- The bar by which one person works a priming pump; 1,000 a year.
- Datum: the blind end of the lever's socket.
- Socket: 21.0 mm bore, 47 mm deep. A 1/4-20 thumbscrew comes in from below at 36 mm. It must keep the bar from sliding out, and release it without tools.
- The middle of the hand comes at about 397 mm. A rubber grip with a 20 mm bore, 125 mm deep, is pushed over the free end and should be stretched by 5 to 8%.
- Room: the end may reach 550 mm.
- Load: 250 N at mid-hand, up or down.
- Outdoors, often wet, and knocked about in transport.

Stock 1/2 in pipe suits both ends: at 21.3 mm it stretches the grip by 6.5%, and one light cut fits it to the socket. It costs little and needs little more than sawing, turning, knurling and one milled spot. The steel is S235, zinc coated against the weather.

The length is 457 mm (18 in), so the grip's middle falls at the hand. The first 47 mm are turned to 20.9 mm. With only 0.1 mm of play the socket carries the bending, not the screw.

At 36 mm a flat dimple, 7 mm wide and 1 mm deep, takes the thumbscrew's tip, so the pipe can't slide out until the screw is backed off. The dimple is also the weakest section: at most 250 × 361/570 = 158 MPa, against a yield of 235. Both ends are chamfered by 0.8 mm, to enter the socket and the grip. The last 20 mm of the free end are knurled, to hold the grip; the program doesn't draw the knurl. It may measure at most 21.6 mm across, where the grip's stretch reaches 8%.

CAD program (CadQuery, mm):

```python
"""Handle."""

import cadquery as cq

SOCKET_END = 109
SOCKET_DEPTH = 47
BOSS_X = 98
PIPE_D, PIPE_WALL, PIPE_L, PIPE_CHAMFER = 21.3, 2.8, 457, 0.8  # 1/2 in schedule 40 pipe, 18 in long
TANG_D, TANG_RUN_OUT = 20.9, 2  # the pipe's end is turned to a close fit, so that the socket takes the hand's force
DIMPLE_D, DIMPLE_DEPTH = 7, 1  # a flat seat, in which the thumbscrew's tip holds the pipe in
DIMPLE_Z, DIMPLE_Y = BOSS_X - SOCKET_END + SOCKET_DEPTH, DIMPLE_DEPTH - TANG_D / 2

handle = (
    cq.Workplane("XZ")
    .polyline([
        (PIPE_D / 2 - PIPE_WALL, 0),
        (TANG_D / 2 - PIPE_CHAMFER, 0),
        (TANG_D / 2, PIPE_CHAMFER),
        (TANG_D / 2, SOCKET_DEPTH),
        (PIPE_D / 2, SOCKET_DEPTH + TANG_RUN_OUT),
        (PIPE_D / 2, PIPE_L - PIPE_CHAMFER),
        (PIPE_D / 2 - PIPE_CHAMFER, PIPE_L),
        (PIPE_D / 2 - PIPE_WALL, PIPE_L),
    ])
    .close()
    .revolve(360, (0, 0), (0, 1))
)
dimple = cq.Workplane("XZ", origin=(0, DIMPLE_Y, DIMPLE_Z)).circle(DIMPLE_D / 2).extrude(PIPE_WALL)

result = handle.cut(dimple)
```
